- Link between a robot's shoulder and elbow; axes parallel, 455 mm apart.
- Datum: x from shoulder axis to elbow axis, y along the axes, from the arm's middle plane, which holds the base axis and the forearm's roll axis. The link lies toward −y.
- Shoulder end: enters a cup of 108.1 mm bore, floor at y −69.5, rim at −81.5; twelve radial M4 screws at y −75.5, one 3 mm pin, 5 mm proud, on a 100.5 mm circle, toward the elbow and midway between two screws.
- Elbow end: cup of 87.1 mm, floor at y −60.5, rim at −71.5; twelve radial M4 at y −66, a like pin on a 79.5 mm circle, toward the shoulder and midway between two screws.
- Between the joints stay beyond y −70, where the folded elbow passes.
- Ten cores run inside. At each end a hand plugs a 22 × 13 mm connector, under round covers of 100 and 82 mm with two M3 screws each, opposite each other on circles of 89 and 71 mm.
- Load: 131 N m at the shoulder, 310 when its brake slips.
- Wet wiping. 200 a year.

A hollow, bowed link at 200 a year is a sand casting. A356 fills a 4.5 mm wall and machines well.

The body bows out to y −164 and is 59 × 76 mm at its slimmest. Even the full 310 N m gives only about 17 MPa there, so the wall is set by casting and stiffness. Both halves lean 2° from the plane through the shoulder and elbow axes, where the mould parts.

The ends are milled spigots of 108 and 87 mm, with 7.5 mm walls for the radial threads. At 310 N m each shoulder screw carries 310 / 0.054 / 12 = 480 N. A 4 mm web behind each spigot keeps it round, with a hole for the cable and a slot for a tie.

Openings of 78 and 60 mm under the covers let thumb and fingers in to join the plugs, and the sand core out. The wall is 4.5 mm there too, with pads 10 mm deep for the cover screws. Seats and spigots are milled after casting, then the outside is painted.

The model, in CadQuery:

```python
"""Upper arm."""

import math
import cadquery as cq

UPPER_ARM = 455


class Joint:
    """The sizes of a twin-joint housing that its link needs. In a joint, z = 0 is the housing's nose and +z the output."""

    def __init__(self, barrel_nose, ring, ring_h, spigot, ring_screws, tube):
        self.barrel_nose = barrel_nose  # from the leg's axis to the barrel's nose
        self.ring = ring  # output flange: diameter, height, bore for the link's spigot
        self.ring_h = ring_h
        self.spigot = spigot
        self.ring_screws = ring_screws  # count, thread, length
        self.tube = tube  # cable tube: outside, bore

    @property
    def ring_top(self):
        return SEAM + self.ring_h

    @property
    def ring_screw_z(self):
        return (WEB_TOP + self.ring_top) / 2


SHOULDER = Joint(barrel_nose=66, ring=116, ring_h=15, spigot=108, ring_screws=(12, 4, 10), tube=(18, 15))
ELBOW = Joint(barrel_nose=57, ring=95, ring_h=14, spigot=87, ring_screws=(12, 4, 10), tube=(14, 11))
SEAM = 0.5  # between nose and output flange
WEB_TOP = 3.5  # floor of the output flange
MILLED_SLIP = 0.1  # pilots with one milled face
LEAD = 0.5  # lead-in chamfers
PIN = (3, 10)  # dowels clock the drive in its housing, the flange on the gear, and the link in the flange
CAST_WALL = 4.5
COVER_RIM = 11  # a cover laps its opening by this much
COVER_PAD = 7
SPIGOT_WALL = 7.5
SPIGOT_END = WEB_TOP + 0.3
SPIGOT_WEB = 4  # stiffens a spigot
WEB_SLOT = (7, 20, 6)  # for a cable tie, and for the fixture's screws: wide, longer than the cable tube is thick, off the axis
UPPER_ROWS = [(0, -148, -88, 46, 3.2), (50, -160, -85, 50, 3.2), (100, -163, -94, 46, 3.2), (150, -164, -101, 42, 3.2), (230, -163, -103, 39, 3.2), (310, -158, -99, 38, 3.2), (370, -152, -87, 39, 3.2), (415, -146, -76, 40, 3.2), (455, -138, -78, 36, 3.2)]
HUB_TAPER = 0.2
COVERS = {"Shoulder cover": (0, -136, -16, 100, 2), "Elbow cover": (UPPER_ARM, -126, 14, 82, 2)}  # centre x and y, turn from -y toward +x, diameter, screws


def turned(points, at):
    """Revolves a half section of (diameter, z) points about the plane's z."""
    half = cq.Workplane(cq.Plane(at.origin, at.xDir, -at.yDir))
    return half.polyline([(d / 2, z) for d, z in points]).close().revolve(360, (0, 0, 0), (0, 1, 0))


def last_upto(values, limit):
    """The index of the last of the rising values that doesn't exceed the limit."""
    return sum(v <= limit for v in values) - 1


def section(x, y0, y1, half, n):
    """A link's outline across X: y0 to y1 wide, 2 x half high; n is 2 for an ellipse and more for a fuller one. Both sides lean in from z = 0, the casting's parting."""
    y, wide, lean, edges = (y0 + y1) / 2, (y1 - y0) / 2, math.tan(math.radians(2)) * half, []
    turns = [k * math.pi / 400 for k in range(401)]
    rise = [abs(math.sin(t)) ** (2 / n) if 0 < k < 400 else 0 for k, t in enumerate(turns)]
    for high in (half, -half):
        fine = [cq.Vector(x, y + (wide - lean * r) * math.copysign(abs(math.cos(t)) ** (2 / n), math.cos(t)), high * r) for t, r in zip(turns, rise)]
        run = [0]
        for a, b in zip(fine, fine[1:]):
            run.append(run[-1] + (b - a).Length)
        points = [fine[0]]
        for k in range(1, 12):
            s = run[-1] * k / 12
            i = last_upto(run, s)
            points.append(fine[i] + (fine[i + 1] - fine[i]) * ((s - run[i]) / (run[i + 1] - run[i])))
        points.append(fine[-1])
        ways = [cq.Vector(0, -lean, way * high).normalized() * (run[-1] / 12) for way in (1, -1)]
        edges.append(cq.Edge.makeSpline(points, tangents=ways, parameters=list(range(13)), scale=False))
    return cq.Wire.assembleEdges(edges)


def row_at(rows, x):
    """The row at x, on curves that pass through the given rows and never overshoot them."""
    rates = [[(v - u) / (b[0] - a[0]) for u, v in zip(a, b)] for a, b in zip(rows, rows[1:])]
    slopes = [rates[0], *([2 * p * q / (p + q) if p * q > 0 else 0 for p, q in zip(a, b)] for a, b in zip(rates, rates[1:])), rates[-1]]
    k = min(max(last_upto([r[0] for r in rows], x), 0), len(rows) - 2)
    h = rows[k + 1][0] - rows[k][0]
    t = (x - rows[k][0]) / h
    return [(1 + 2 * t) * (1 - t) ** 2 * a + t * (1 - t) ** 2 * h * p + t * t * (3 - 2 * t) * b + t * t * (t - 1) * h * q for a, b, p, q in zip(rows[k], rows[k + 1], slopes[k], slopes[k + 1])]


def beam(rows, wall=0.0, count=20):
    """A smooth solid along X through rows, or the room inside that wall."""
    x0, x1 = rows[0][0], rows[-1][0]
    wires = []
    for k in range(count):
        x, y0, y1, half, n = row_at(rows, x0 + (x1 - x0) * k / (count - 1))
        before, after = row_at(rows, x - 1), row_at(rows, x + 1)
        inset = [wall * math.hypot(1, (after[i] - before[i]) / 2) for i in (1, 2, 3)]
        wires.append(section(x, y0 + inset[0], y1 - inset[1], half - inset[2], n))
    return cq.Workplane(obj=cq.Solid.makeLoft(wires))


PITCH = {3: 0.5}

UPPER_SEAMS = (cq.Plane((0, -SHOULDER.barrel_nose, 0), (1, 0, 0), (0, -1, 0)), cq.Plane((UPPER_ARM, -ELBOW.barrel_nose, 0), (-1, 0, 0), (0, -1, 0)))
UPPER_ENDS = ((SHOULDER, UPPER_SEAMS[0], "Shoulder cover"), (ELBOW, UPPER_SEAMS[1], "Elbow cover"))


def spigot_screws(j, seam):
    """Tapped holes round a spigot, for the output flange's screws."""
    count, thread, _ = j.ring_screws
    hole = cq.Solid.makeCylinder(thread / 2, SPIGOT_WALL + 1, cq.Vector(0, 0, j.ring_screw_z), cq.Vector(-1, 0, 0))
    return cq.Workplane(seam).polarArray(j.spigot / 2, 180 / count, 360, count).eachpoint(lambda at: hole.moved(at), True)


def pin_socket(j, seam):
    d, depth = PIN[0] + MILLED_SLIP, PIN[1] / 2 + 0.5
    at = cq.Workplane(seam).transformed(offset=((j.spigot - SPIGOT_WALL) / 2, 0, SPIGOT_END)).plane
    return turned([(0, 0), (d, 0), (d, depth), (0, depth + 0.6 * d / 2)], at)  # with the drill's point


def cover_seat(name):
    x, y, turn, _, _ = COVERS[name]
    return cq.Plane((x, y, 0), (0, 0, 1), (math.sin(math.radians(turn)), -math.cos(math.radians(turn)), 0))


def beyond_seat(name, wall=0.0):
    """All that lies outside a cover's seat, or outside the wall under it."""
    return cq.Workplane(cover_seat(name)).workplane(offset=-wall).box(400, 400, 100, centered=(True, True, False))


def cover_opening(name):
    return COVERS[name][3] - 2 * COVER_RIM


def cover_screws(name):
    _, _, _, d, count = COVERS[name]
    return cq.Workplane(cover_seat(name)).polarArray((d - COVER_RIM) / 2, 60, 360, count)


def hub(j, cover, wall=0.0):
    """Half section of a link's end behind its seam, or of the room in it."""
    end = abs(COVERS[cover][1]) - j.barrel_nose + 20
    tip = j.ring - HUB_TAPER * (end - j.ring_top)
    if wall:
        return [(0, j.ring_top + SPIGOT_WEB), (j.spigot - 2 * SPIGOT_WALL, j.ring_top + SPIGOT_WEB), (j.ring - 2 * wall - 2, j.ring_top + 10), (tip - 2 * wall, end - wall), (0, end - wall)]
    return [(0, j.ring_top), (j.ring, j.ring_top), (tip, end), (0, end)]


def link_body(wall=0.0):
    """A link as it is cast, without spigots and cover seats; with a wall, its hollow."""
    body = beam(UPPER_ROWS, wall)
    for j, seam, cover in UPPER_ENDS:
        body = body.union(turned(hub(j, cover, wall), seam))
    for j, seam, cover in UPPER_ENDS if wall else ():
        body = body.cut(beyond_seat(cover, wall))
        body = body.cut(cover_screws(cover).circle(COVER_RIM / 2 + 1.5).extrude(-(COVER_PAD + 3)))  # pads for the cover's screws
    return body


def spigot_room(j, seam):
    """A spigot's bore, and the cable's way through the web behind it."""
    bore = cq.Workplane(seam).circle(j.spigot / 2 - SPIGOT_WALL).extrude(j.ring_top).faces("<Y").edges().fillet(2)
    way = cq.Workplane(seam).workplane(offset=j.ring_top).circle(j.tube[0] / 2 + 2).extrude(SPIGOT_WEB)
    slot = (
        cq.Workplane(seam)
        .workplane(offset=j.ring_top)
        .center(WEB_SLOT[2], 0)
        .slot2D(j.tube[0] + WEB_SLOT[1] + WEB_SLOT[0], WEB_SLOT[0], 90)
        .extrude(SPIGOT_WEB)
    )
    return bore.union(way.union(slot))


link = link_body()
for j, seam, cover in UPPER_ENDS:
    spigot = (
        cq.Workplane(seam)
        .workplane(offset=SPIGOT_END)
        .circle(j.spigot / 2)
        .extrude(j.ring_top + 1 - SPIGOT_END)
        .faces(">Y")
        .edges()
        .chamfer(LEAD)
    )
    link = link.union(spigot).cut(beyond_seat(cover))

link = link.cut(link_body(CAST_WALL))

for j, seam, cover in UPPER_ENDS:
    link = (
        link.cut(spigot_room(j, seam))
        .cut(cq.Workplane(cover_seat(cover)).circle(cover_opening(cover) / 2).extrude(-(COVER_PAD + 3.5)))
        .cut(spigot_screws(j, seam))
        .cut(pin_socket(j, seam))
        .cut(cover_screws(cover).circle(3 / 2).extrude(-5))
        .cut(cover_screws(cover).circle((3 - PITCH[3]) / 2).extrude(-(5 + 3 * PITCH[3])))  # drilled three pitches deeper
    )

result = link
```
